A sensor platform on a field gantry is raised by a central mast and guided by an upright on each side. This part is the upper crosspiece between them, and carries the back edge of a 1,320 mm wide rain cover. Positions are from the platform's middle.

- Behind it, in one plane: uprights 50 mm wide at ±350 mm, to be welded; a mast with M10 threads at ±30 mm, to stay removable
- In front: three cover bows of 25 mm tube, at 0 and ±640 mm, to be welded
- On top: the cover's hem under a clamping strip, with M5 screws at ±200 and ±600 mm
- Load: 2.3 kN vertical from the mast at the drive's peak
- Keep it light, as it rides on the lift
- Yearly need: 2

The mast pulls at the middle and the uprights hold at ±350 mm. Each mast bolt brings 1.15 kN, 320 mm from its upright, which makes 0.37 kN m. A 40 × 60 × 2.5 mm tube standing on edge takes that at about 50 MPa, so S235 is enough and the wall can stay thin.

It is sawn to 1,320 mm, the cover's full width, so the outer bows land on its ends.

A thin wall asks for care at each screw. The mast bolts would squeeze the tube flat, so they pass through sleeves welded into 18 mm holes. These holes sit at mid-height, where bending hardly stresses the wall. The hem's M5 screws would strip a thread cut in 2.5 mm, so four 7 mm holes along the top take rivet nuts.

The model, in CadQuery:

```python
"""Ridge rail. Its length runs along z from one end, so the platform's middle is at z = 660; x points to the back and y up."""

import cadquery as cq

RIVET_HOLE = {5: 7, 6: 9, 8: 11}


def box(w, h, wall):
    return {"type": "box", "w": w, "h": h, "wall": wall, "r": 2 * wall}


def pipe(d, wall):
    return {"type": "tube", "d": d, "wall": wall}


def row(count, pitch, middle=0):
    return [middle + (k - (count - 1) / 2) * pitch for k in range(count)]


MAST_BOLT_XS = row(2, 60)
HEAD_W = 1320
HEAD_TUBE = box(40, 60, 2.5)
HEAD_BAR, HEAD_BAR_H = HEAD_TUBE["w"], HEAD_TUBE["h"]
RAIL_SLEEVE = pipe(18, 3.5)
STRIP_SCREWS = row(4, 400)


def sawn(section, length):
    """A length of stock along z."""
    w, h, wall, r = (section[k] for k in ("w", "h", "wall", "r"))
    outside = cq.Workplane("XY").rect(w, h).extrude(length).edges("|Z").fillet(r)
    inside = (
        cq.Workplane("XY")
        .rect(w - 2 * wall, h - 2 * wall)
        .extrude(length)
        .edges("|Z")
        .fillet(r - wall)
    )
    return outside.cut(inside)


# points are (y, z), heights run along +x
mast_bolt_holes = (
    cq.Workplane("YZ")
    .pushPoints([(0, HEAD_W / 2 + x) for x in MAST_BOLT_XS])
    .circle(RAIL_SLEEVE["d"] / 2)
    .extrude(HEAD_BAR, both=True)
)

# points are (x, z), heights run along -y
strip_holes = (
    cq.Workplane("XZ")
    .workplane(offset=-HEAD_BAR_H / 2)
    .pushPoints([(0, HEAD_W / 2 + x) for x in STRIP_SCREWS])
    .circle(RIVET_HOLE[5] / 2)
    .extrude(HEAD_BAR_H / 2)
)

result = sawn(HEAD_TUBE, HEAD_W).cut(mast_bolt_holes).cut(strip_holes)
```
